This bracket holds one of two friction hinges for a fold-up screen. Datum: the hinge axis at the console's middle; x to the hinge's side, y forward, z up, in mm.

- Pin: 7.9 diameter. Greased washers, 8 x 15, press on both faces of the bracket with 2,300 N; the outer one bears at x 161.
- Tray floor at z -26.7; M4 screws come up through slots at x 195, y 0 and 82. Tray wall at x 203.8. The foot must move 1 mm each way sideways.
- A deck lies over the tray from y 33 forward, underside at z -12.9.
- Stop: an M5 cap screw with an 8.5 head, on the outer face at y 15.0, z -14.6.
- Friction torque 4.2 N m; screen weight 20 N; up to 350 N on the stop, 18 mm from the axis.
- 3,000 a year, and 3,000 of the opposite hand.

The hinge stands high behind the deck, while its screws lie low, in the tray's floor. An L of 3 mm S355 joins the two: an upright plate with the eye, and a flat foot reaching out toward the tray's wall. It is laser cut, bent once and nickel plated.

The eye has a 7.5 mm radius, to back the whole 15 mm washer. Its hole is reamed to 8 mm, which leaves 0.1 mm on the pin.

The foot runs from y -7.5 to 90, so its screws stand 82 mm apart and share the torque of friction and stop as (4.2 + 350 x 0.018) / 0.082 = 128 N each. At 3 mm it gives an M4 thread about four turns without nuts. It ends 2.4 mm from the wall, more than the 1 mm of float. Under the deck the upright is cut down to z -13.2, 0.3 mm clear.

The model, in CadQuery:

```python
"""Left leaf. The hinge leaf on the tray; its foot is screwed down beside the side wall, which takes the hinge's torque.
Z = 0 lies 31.7 mm under the hinge axis; X and Y are counted from the brief's datum."""

import math
import cadquery as cq

T = 1.2
RAIL_T = 1.5
PLATE_T = 3
M4 = 4
GAP = 0.2
NEST = 0.3  # between the upright and the deck above it
WEB_X = 220.5
SLIDE_W = 11
SLIDE_X = WEB_X - RAIL_T - SLIDE_W
HINGE_Z = 31.7
OPEN = math.radians(105)
TRAY_X, TRAY_Z = SLIDE_X - PLATE_T, 3.8
DECK_Z, DECK_Y, FLOOR_Z = 20, 33, TRAY_Z + T
LEAF_SCREW_X = 195
LEAF_SCREW_Y = (0, 82)
LEAF_SCREWS = [(LEAF_SCREW_X, y) for y in LEAF_SCREW_Y]
HINGE_X = 165
EYE_R = 7.5
PIN_HOLE = 8
FRICTION_T = 1
LEAF_X, LEAF_Y, LEAF_TOE = HINGE_X - 2 * PLATE_T - FRICTION_T, (-EYE_R, 90), DECK_Z - T - NEST
M5, STOP_HEAD, STOP_ARM, STOP_SEAT = 5, 8.5, 18, 1  # the head of a cap screw is the stop
STOP_DROP = STOP_SEAT - EYE_R - STOP_HEAD / 2
STOP_Y = -STOP_ARM * math.cos(OPEN) - STOP_DROP * math.sin(OPEN)
STOP_Z = HINGE_Z - STOP_ARM * math.sin(OPEN) + STOP_DROP * math.cos(OPEN)


def eye_point(angle):
    """The point of the eye's rim at an angle, in Y and Z."""
    a = math.radians(angle)
    return EYE_R * math.cos(a), HINGE_Z + EYE_R * math.sin(a)


knee = FLOOR_Z + 2 * PLATE_T
foot_end = TRAY_X - 3 * T

foot = (
    cq.Workplane("XZ", origin=(0, LEAF_Y[0], 0))
    .moveTo(LEAF_X, LEAF_TOE)
    .lineTo(LEAF_X, knee)
    .tangentArcPoint((2 * PLATE_T, -2 * PLATE_T))
    .lineTo(foot_end, FLOOR_Z)
    .lineTo(foot_end, FLOOR_Z + PLATE_T)
    .lineTo(LEAF_X + 2 * PLATE_T, FLOOR_Z + PLATE_T)
    .tangentArcPoint((-PLATE_T, PLATE_T))
    .lineTo(LEAF_X + PLATE_T, LEAF_TOE)
    .close()
    .extrude(-(LEAF_Y[1] - LEAF_Y[0]))
)

eye = (
    cq.Workplane("YZ", origin=(LEAF_X, 0, 0))
    .moveTo(*eye_point(55))
    .threePointArc(eye_point(117.5), eye_point(180))
    .lineTo(LEAF_Y[0], knee)
    .lineTo(DECK_Y, knee)
    .lineTo(DECK_Y, LEAF_TOE)
    .close()
    .extrude(PLATE_T)
)

result = (
    foot.union(eye)
    .copyWorkplane(cq.Workplane("YZ", origin=(LEAF_X, 0, 0)))
    .moveTo(0, HINGE_Z)
    .circle(PIN_HOLE / 2)
    .cutBlind(PLATE_T)
    .moveTo(STOP_Y, STOP_Z)
    .circle((M5 + GAP) / 2)
    .cutBlind(PLATE_T)
    .copyWorkplane(cq.Workplane("XY", origin=(0, 0, FLOOR_Z)))
    .pushPoints(LEAF_SCREWS)
    .circle(M4 / 2)
    .cutBlind(PLATE_T)
)
```
